Design the hollow shaft that carries the motor's rotor and the gear's wave generator in a robot joint. It runs at up to 5,350 rpm with about 5 N m at peak, and takes up to 270 N of axial push either way.

Positions are in mm from the gear's output face, minus toward the rear:
- encoder disc, bore 35: -112 to -107
- brake hub, bore 38 with two flats 36 apart, free to slide: behind -101
- rear bearing 40 × 52 × 7, which locates the shaft: -95 to -88
- rotor, bore 45: -84 to -55
- dry guard seal and oil seal, both for 48: between -53 and -43
- wave generator, bore 44: -42 to -28
- front bearing 40 × 52 × 7: -11 to -4
- oil seal for 40: -0.5 to 3.5

A tube that does not spin, 30 in diameter and 31 at its clip, passes through. The encoder's head begins at -112.5, and a cover wall at 3.5. 3,000 a year.

All but the brake's flats is round and on one axis, so the shaft is turned from C45, then ground on its seats. At 48 mm and 5,350 rpm the seal lips rub at 13 m/s, so their tracks are hardened as well.

The largest diameter, 48 mm, is in the middle, and the steps fall toward both ends. Rotor and rear bearing therefore go on from behind, wave generator and front bearing from the front. Rotor and wave generator sit on seats 0.06 mm oversize, which carry the torque without keys. The bearing seats are 40.01 mm.

The rear bearing sits between a 43 mm shoulder and a snap ring groove, 38.5 mm in diameter and 1.6 mm wide, so it takes the push both ways. Behind it, two milled flats 36 mm apart turn the brake hub and let it slide.

The 32 mm bore clears the tube by 1 mm all round, and its clip by 0.5 mm. The thinnest wall, 1.5 mm, carries only the encoder disc. The length is 114.5 mm, clear of the encoder's head by 0.5 mm.

The part in FreeCAD (millimetres):

```python
"""Rotor shaft."""

import FreeCAD as App
import Part
from FreeCAD import Vector

SLIP = 0.04  # comes off a spigot that is pushed in by hand
PRESS = 0.06  # goes on a ground shaft under a hub that carries torque
SNUG = 0.02  # comes off the encoder disc's seat, so that the disc slides on


def spun(points):
    """A solid from (r, z) points."""
    corners = [Vector(r, 0, z) for r, z in points]
    face = Part.Face(Part.makePolygon(corners + corners[:1]))
    return face.revolve(Vector(0, 0, 0), Vector(0, 0, 1), 360)


def groove(d, start, wide):
    """For a snap ring on a shaft along z."""
    r, end = d / 2, start + wide
    return spun([(r, start), (r + 2, start), (r + 2, end), (r, end)])


def contour(start, steps, way, cut):
    """(r, z) points with every proud corner chamfered; way is 1 outside and -1 inside."""
    points, z0 = [], start
    for k, (d, z1) in enumerate(steps):
        r = d / 2
        before, after = (way * (r - steps[n][0] / 2) if 0 <= n < len(steps) else 9 for n in (k - 1, k + 1))
        points += [(r - way * cut, z0), (r, z0 + cut)] if before > cut + 0.1 else [(r, z0)]
        points += [(r, z1 - cut), (r - way * cut, z1)] if after > cut + 0.1 else [(r, z1)]
        z0 = z1
    return points


def turned(start, outside, inside, chamfer):
    """A round piece from z = start upward: (diameter, up to z) steps, outside and inside."""
    return spun(contour(start, outside, 1, chamfer) + contour(start, inside, -1, chamfer)[::-1])


SHAFT_BORE = 32
DRIVE_BEARING, FRONT_BEARING_Z, REAR_BEARING_Z = (40, 52, 7), -11, -95  # 6808
STATOR_Z = (-86, -53)
ROTOR_SEAT = 45
WAVE_SEAT = 44
WAVE_Z = (-42, -28)
SHAFT_SEAL = (48, 58, 4)
CAP_SEAL_Z = 3.5
SHIELD_Z = (REAR_BEARING_Z, REAR_BEARING_Z + DRIVE_BEARING[2])
SNAP_GROOVE = (38.5, REAR_BEARING_Z - 1.6, 1.6)
BRAKE_SEAT = 38
BRAKE_FLATS = 36
BRAKE_SHOULDER = SNAP_GROOVE[1] - 3.4
DISC_SEAT = 35
DISC_Z = -112
DISC_T = 5

shaft = turned(DISC_Z,
               [(DISC_SEAT - SNUG, DISC_Z + DISC_T),
                (BRAKE_SEAT - SLIP, BRAKE_SHOULDER),
                (DRIVE_BEARING[0] + 0.01, SHIELD_Z[1]),
                (43, STATOR_Z[0] + 2),
                (ROTOR_SEAT + PRESS, STATOR_Z[1] - 2),
                (SHAFT_SEAL[0], WAVE_Z[0]),
                (WAVE_SEAT + PRESS, WAVE_Z[1]),
                (42.5, FRONT_BEARING_Z),
                (DRIVE_BEARING[0] + 0.01, CAP_SEAL_Z - 1)],
               [(SHAFT_BORE, CAP_SEAL_Z - 1)], 0.3)

flat = Part.makeBox(30 - BRAKE_FLATS / 2, 28, BRAKE_SHOULDER - DISC_Z + 1,
                    Vector(BRAKE_FLATS / 2, -14, DISC_Z - 1))
cuts = [groove(*SNAP_GROOVE)]
cuts += [flat.rotated(Vector(0, 0, 0), Vector(0, 0, 1), angle) for angle in (0, 180)]

result = shaft.cut(cuts).removeSplitter()
Part.show(result)
```
